A robot figure's feet are open frames; this cover gives each the upper side of a shoe. Distances run from the toe, along a surface that rises at 19°.

- Rests on a solid sole 30 mm wide, between 14 and 84 mm, with M5 threads on the middle line at 32 and 65 mm.
- Two side plates, 40 mm over their outer faces, flank the sole just below the surface.
- From 97 mm on, these plates rise past the cover and leave a 30 mm gap, which it should fill as it climbs toward the shin.
- The shin's front edge stands 133 mm behind the toe, measured level.
- Load: handling and cleaning only.
- Indoors, in plain view; 4 a year.

The cover is wide over the toes and has to slip between two plates further up. One strip of sheet with one bend does both. I use 5052-H32 aluminium, 3 mm thick, which bends to a 3 mm inside radius.

The front flat is 48 mm wide, so it overhangs the side plates by 4 mm each side and hides their edges. Its corners are rounded to 5 mm. Behind 90 mm only a tongue 29 mm wide goes on, with 0.5 mm to each plate.

The bend, at 99 mm, turns the tongue up by another 22°, to 41° from level. It then runs 50 mm and ends about 131 mm behind the toe, 2 mm short of the shin.

Two 5.5 mm holes take the screws. They are on the flat, clear of the bend, so they can be cut with the outline.

The part in FreeCAD (millimetres):

```python
"""Instep."""

import math
import FreeCAD as App
import Part
from FreeCAD import Vector

CLEAR = {3: 3.4, 4: 4.5, 5: 5.5, 6: 6.6, 8: 9.0}  # ISO 273 medium
INSTEP_BEND = 22
INSTEP_T = 3
INSTEP_R = 3
INSTEP, INSTEP_TOP, INSTEP_SCREWS = (48, 94), (29, 50), (32, 65)  # widths and lengths of front and tongue, and the screws' places; the wide part ends 4 before the 94, and the bend lies 5 behind it


def polar(radius, angle):
    return radius * math.cos(math.radians(angle)), radius * math.sin(math.radians(angle))


def fillet_at(shape, radius, point):
    """Rounds the edge whose middle is at point."""
    edges = [e for e in shape.Edges if e.CenterOfMass.distanceToPoint(point) < 1e-4]
    return shape.makeFillet(radius, edges)


(w, l), (narrow, rise) = INSTEP, INSTEP_TOP
knee, (dy, dz), (ny, nz) = l + 5, polar(rise, INSTEP_BEND), polar(INSTEP_T, INSTEP_BEND + 90)
mitre = INSTEP_T * math.tan(math.radians(INSTEP_BEND / 2))

plate = Part.makeBox(w, l - 4, INSTEP_T, Vector(-w / 2, 0, 0))
plate = plate.makeFillet(5, [e for e in plate.Edges if abs(e.BoundBox.ZLength - INSTEP_T) < 1e-3])

corners = [(l - 10, 0), (knee, 0), (knee + dy, dz), (knee + dy + ny, dz + nz), (knee - mitre, INSTEP_T), (l - 10, INSTEP_T)]
points = [Vector(-narrow / 2, y, z) for y, z in corners]
tongue = Part.Face(Part.makePolygon(points + points[:1])).extrude(Vector(narrow, 0, 0))
tongue = fillet_at(tongue, INSTEP_R + INSTEP_T, Vector(0, knee, 0))
tongue = fillet_at(tongue, INSTEP_R, Vector(0, knee - mitre, INSTEP_T))

part = plate.fuse(tongue).removeSplitter()
for s in INSTEP_SCREWS:
    part = part.cut(Part.makeCylinder(CLEAR[5] / 2, INSTEP_T + 2, Vector(0, s, -1)))

result = part
Part.show(result)
```
